Half the rotors of a six-rotor spraying drone turn clockwise, seen from above, and each has two of these blades. The blade pivots on an 11.9 mm post 31 mm from the shaft, between washers 24 mm across that leave 6 mm for its root. It must fold 90° either way past a square block whose near face is 19 mm from the post's axis. Two blades must lift 42 N at 4,200 rpm and about 100 N at 6,500 rpm, and the post takes no more than 3 kN of pull. Neighbouring shafts stand 700 mm apart, so the tip must stay within 340 mm of its own. Sun, dust and spray are constant. The yearly need is 1,800.

A twisted blade at 1,800 a year suits injection moulding. PA6-GF30 is stiff for its weight, and a gate at the root lays the fibres along the blade, in line with the pull.

The tip reaches 295 mm from the shaft, which leaves 110 mm between neighbouring discs. The angle falls from 20° at 96 mm radius to 7° near the tip, which keeps the pitch near 220 mm. Seen from above, the blade is widest, 50 mm, at 96 mm radius. The edges stay 0.9 mm thick so that the mould fills. The blade rises 8 mm toward its tip.

The root is a flat eye, 36 mm wide and 6 mm thick, with a 12.1 mm bore. Folded square, it passes the block by 1 mm. I estimate the pull at 2.5 kN at 6,500 rpm. Beside the bore that is 2,500 / (23.9 x 6) = 17 MPa on average, with a higher peak at the hole's edge.

CAD program (CadQuery, mm):

```python
"""Propeller blade CW. The origin lies on the post's axis, 31 mm from the shaft, at half the root's thickness; x runs toward the tip and z up."""

from math import radians, tan
import cadquery as cq

PIVOT_HOLE = 12.1
ROOT_W = 36
ROOT_T = 6
BLADE_ROWS = [(12, 16.5, -16.5, 5.4, 0, 0), (26, 16.5, -18.5, 5.2, 8, 0.5), (44, 18, -25, 4.8, 19, 2), (65, 20, -30, 4.4, 20, 3), (98, 20, -29, 4.2, 15, 4),
              (138, 18, -25, 3.7, 12, 5), (183, 15, -20, 3.1, 9, 6), (223, 11, -16, 2.5, 8, 7), (248, 7, -13, 2, 7, 7.5), (264, 0, -10, 1.5, 7, 8)]
ROOT_L = 15
AEROFOIL, BLADE_LAND = [(0, 0), (0.08, 0.62), (0.3, 1), (0.65, 0.68), (1, 0)], 0.9  # share of the chord and of the thickness


def blade_section(x, lead, trail, thick, angle, rise):
    camber = min(angle / 20, 0.3)  # the root is symmetric, the blade nearly flat underneath
    ys = [lead + (trail - lead) * c for c, _ in AEROFOIL]
    skins = []
    for side in (1, -1):
        skins.append([cq.Vector(x, y, rise + y * tan(radians(angle)) + side * BLADE_LAND / 2 + (camber + side / 2) * (thick - BLADE_LAND) * t) for y, (_, t) in zip(ys, AEROFOIL)])
    upper, lower = [cq.Edge.makeSpline(skin, parameters=[c ** 0.7 for c, _ in AEROFOIL]) for skin in skins]
    return cq.Wire.assembleEdges([
        upper,
        cq.Edge.makeLine(skins[0][-1], skins[1][-1]),
        lower,
        cq.Edge.makeLine(skins[1][0], skins[0][0]),
    ])


def make_blade_ccw():
    blade = cq.Solid.makeLoft([blade_section(*row) for row in BLADE_ROWS])
    root = (
        cq.Workplane("XY")
        .circle(ROOT_W / 2)
        .extrude(ROOT_T / 2, both=True)
        .union(cq.Workplane("XY").box(ROOT_L, ROOT_W, ROOT_T, centered=(False, True, True)))
        .cut(cq.Workplane("XY").circle(PIVOT_HOLE / 2).extrude(ROOT_T, both=True))
    )
    return cq.Workplane(obj=blade).union(root)


result = make_blade_ccw().mirror("XZ")
```
